A bearing of 17 x 26 x 5 mm sits in the neck of a rotary table, and this part must keep its outer ring in place and carry a rubber scraper, 25.3 mm across when free and 2.3 mm high. Taking the bearing's front face as zero, the neck offers a 37 mm recess whose floor is at -0.15 mm, with four M2.5 threads at 15.9 mm radius, 90 degrees apart; the turning table's underside is at +3.5 mm, its 19.5 mm hub passes through the middle, and the bearing's inner ring is 19.9 mm across. The table is pulled outward with up to 15 N and tilted with 0.7 N m. We build 3,000 tables a year, one of these in each.

There are only 3.5 mm between bearing and table, so the part is a thin flange with a raised boss. Steel keeps the flange stiff at 1.6 mm, and free-cutting bar turns quickly. Zinc plating protects it.

The flange is 36.8 mm across and drops into the recess. It rests on the bearing's ring, which stands 0.15 mm proud, so the screws clamp the ring and not the neck. Four M2.5 button bolts at 0.1 N m give about 800 N, far above the 15 N pull. Their 1.4 mm heads end at 3 mm, half a millimetre under the table.

The bore is 22.5 mm: it covers the outer ring by 1.75 mm and clears the inner one by 1.3 mm all round. The boss is 26.6 mm across and 3 mm high, with a 25 mm seat 2.3 mm deep. The scraper is 0.3 mm larger and stays in by its own grip.

The model, in FreeCAD:

```python
"""Ring collar."""

from math import cos, radians, sin

import FreeCAD as App
import Part
from FreeCAD import Vector

LEAD, BREAK = 0.3, 0.2                  # lead-in chamfer, broken edge
CLEAR = {1.6: 1.8, 2: 2.2, 2.5: 2.7, 3: 3.2, 4: 4.3}    # ISO 273, fine; medium for M1.6
ACCESS_ANGLES = (45, 135, 225, 315)
COLLAR_D, COLLAR_T, COLLAR_BOSS_D, COLLAR_H, COLLAR_BORE = 36.8, 1.6, 26.6, 3, 22.5
BUTTON_M = 2.5
BUTTON_R = 15.9
SCRAPER_SEAT_D = 25
SCRAPER_H = 2.3


def polar(r, angle):
    return r * cos(radians(angle)), r * sin(radians(angle))


def circle_of(r, angles, z):
    return [Vector(*polar(r, a), z) for a in angles]


def half_section(points):
    """The face to revolve about z, through (diameter, z) corners."""
    corners = [Vector(d / 2, 0, z) for d, z in points]
    return Part.Face(Part.makePolygon(corners + corners[:1]))


COLLAR_OUTSIDE = [(COLLAR_BOSS_D, COLLAR_H), (COLLAR_BOSS_D, COLLAR_T), (COLLAR_D, COLLAR_T), (COLLAR_D, 0)]
COLLAR_INSIDE = [(SCRAPER_SEAT_D + 2 * BREAK, COLLAR_H), (SCRAPER_SEAT_D, COLLAR_H - LEAD), (SCRAPER_SEAT_D, COLLAR_H - SCRAPER_H),
                 (COLLAR_BORE, COLLAR_H - SCRAPER_H), (COLLAR_BORE, 0)]

collar = half_section([*COLLAR_OUTSIDE, *COLLAR_INSIDE[::-1]]).revolve(Vector(0, 0, 0), Vector(0, 0, 1), 360)
holes = [Part.makeCylinder(CLEAR[BUTTON_M] / 2, COLLAR_T + 2, p) for p in circle_of(BUTTON_R, ACCESS_ANGLES, -1)]
collar = collar.cut(holes)

result = collar
Part.show(result)
```
